- Joins a long wood clamp to its cross beam. The clamp must slide along the beam by hand and lock with one common tool.
- Beam: rectangular tube, 100 mm high and 40 mm deep, with corners rounded to 10 mm. Datum: its outer face, at mid-height.
- Clamp: two rails 25 x 50 mm, ending 60.4 mm out from the datum. Their centres lie 31.5 mm either side of the clamp's axis, and they reach from 45 mm below to 5 mm above mid-height.
- A 36 x 8 mm draw bar, centred 10 mm below mid-height, runs between the rails. Its tail moves from 4 to 44 mm past their ends toward the beam, and must be kept in line.
- Load: the weight of clamp and panel, about 165 N m tipping the clamp. When a panel is pressed flat, the clamp's far end is supported, and 1.3 kN comes down here.
- Room: 80 mm above and below mid-height.
- 3,600 a year.

At 3,600 a year I want one piece and no milling, so the hanger is a U of 8 mm S355, laser-cut and bent twice. Its two ears stand 136 mm apart over the outside and keep the clamp square to the beam.

Each ear has a window of 41.6 x 101.6 mm, 1.6 mm larger than the beam so that it slides, with a 12 mm rim all round. Left loose, that play would let the clamp droop. An M12 set screw in the bridge, 8 mm above mid-height, presses on the beam and pulls the windows' rear edges flat against its back. The flat of that back ends 32 mm above the screw, so 165 N m / 32 mm = 5.2 kN of screw force keeps the clamp from drooping, shared by two ears.

The rails butt on the flat bridge and are welded there. A 38 x 9 mm slot through it guides the draw bar's tail. The bends have a 15 mm inner radius.

The part in build123d (millimetres):

```python
"""Clamp hanger. Its two ears slide on the cross beam. The rails butt on its bridge, at y = 0, which keeps the draw bar's tail and takes the set screw. y runs toward the beam, whose outer face lies at y = 60.4; z = 0 is its mid-height."""

from math import radians, tan
from build123d import *

SECTION_TUBE = dict(type="box", w=100, h=40, wall=5, r=10)
RAIL_TUBE = dict(type="box", w=25, h=50, wall=2.5, r=4)
TEETH, LINK = 7, 177.8  # the beam rides on a chain of 7 in links; BEAM_R and RAIL_R0 are measured from the axis of its seven-tooth sprocket
STEP = 360 / TEETH
APOTHEM = LINK / 2 / tan(radians(STEP / 2))
TAB_TOP = 35
BEAM_R = APOTHEM + TAB_TOP
RAIL_R0 = 320
RAIL_TOP = 5
RAIL_BOTTOM = RAIL_TOP - RAIL_TUBE["h"]
SCREW_W = -10
BAR_W = 36
BAR_T = 8
HANGER_T = 8
HANGER_W = 136
HANGER_BEND = 15
HANGER_RIM = 12
HANGER_PLAY = 1.6
SET_SCREW_W = 8
TOP = (Align.CENTER, Align.CENTER, Align.MAX)
Y = Vector(0, 1, 0)


def facing(point, way, across=None):
    """A place at point whose z looks along way."""
    return Plane(origin=point, x_dir=across, z_dir=way).location


def box(x0, x1, y0, y1):
    return [(x0, y0), (x1, y0), (x1, y1), (x0, y1)]


def shape(outline, corner=0, holes=(), windows=(), window_corner=5):
    """A sketch: an outline with rounded corners, less round holes (d, places) and windows."""
    with BuildSketch() as sketch:
        Polygon(*outline, align=None)
        if corner:
            fillet(sketch.vertices(), corner)
        for d, places in holes:
            with Locations(*places):
                Circle(d / 2, mode=Mode.SUBTRACT)
        for window in windows:
            add(shape(window, window_corner), mode=Mode.SUBTRACT)
    face = sketch.sketch.face()
    return face if face.normal_at().Z > 0 else -face


def folded(line, thickness, radius):
    """Section of a bent strip: line is one of its faces, and the metal lies to the left of it."""
    with BuildSketch() as sketch:
        with BuildLine():
            FilletPolyline(*line, radius=radius)
            offset(amount=thickness, side=Side.LEFT)
        make_face()
    return sketch.sketch


BAR_BOTTOM = SCREW_W - BAR_T / 2  # SCREW_W is the height of the draw bar's centre line, where the clamp's own screw is welded to it
HANGER_BACK, HANGER_HALF = RAIL_R0 - BEAM_R, (SECTION_TUBE["w"] + HANGER_PLAY) / 2
HANGER_WINDOW = box(HANGER_BACK - SECTION_TUBE["h"] - HANGER_PLAY, HANGER_BACK, -HANGER_HALF, HANGER_HALF)
HANGER_NECK = HANGER_T + HANGER_BEND + 6
HANGER_EAR = [(HANGER_NECK, RAIL_BOTTOM - 7), *box(HANGER_WINDOW[0][0] - HANGER_RIM, HANGER_BACK + HANGER_RIM, -HANGER_HALF - HANGER_RIM, HANGER_HALF + HANGER_RIM), (HANGER_NECK, SET_SCREW_W + 14)]
TAIL_SLOT = box(-BAR_W / 2 - 1, BAR_W / 2 + 1, BAR_BOTTOM - 0.3, BAR_BOTTOM + BAR_T + 0.7)

half = HANGER_W / 2
with BuildPart() as part:
    extrude(folded([(-half, half * 2), (-half, 0), (half, 0), (half, half * 2)], HANGER_T, HANGER_T + HANGER_BEND), half * 2, both=True)
    extrude(Plane.YZ * shape([(-10, HANGER_EAR[0][1]), *HANGER_EAR, (-10, HANGER_EAR[-1][1])], 4, windows=[HANGER_WINDOW]), HANGER_W, both=True, mode=Mode.INTERSECT)
    extrude(Plane.XZ * shape(TAIL_SLOT, 0.5), HANGER_T, dir=Y, mode=Mode.SUBTRACT)
    with Locations(facing((0, 0, SET_SCREW_W), -Y)):
        Cylinder(6, HANGER_T, align=TOP, mode=Mode.SUBTRACT)

result = part.part
```
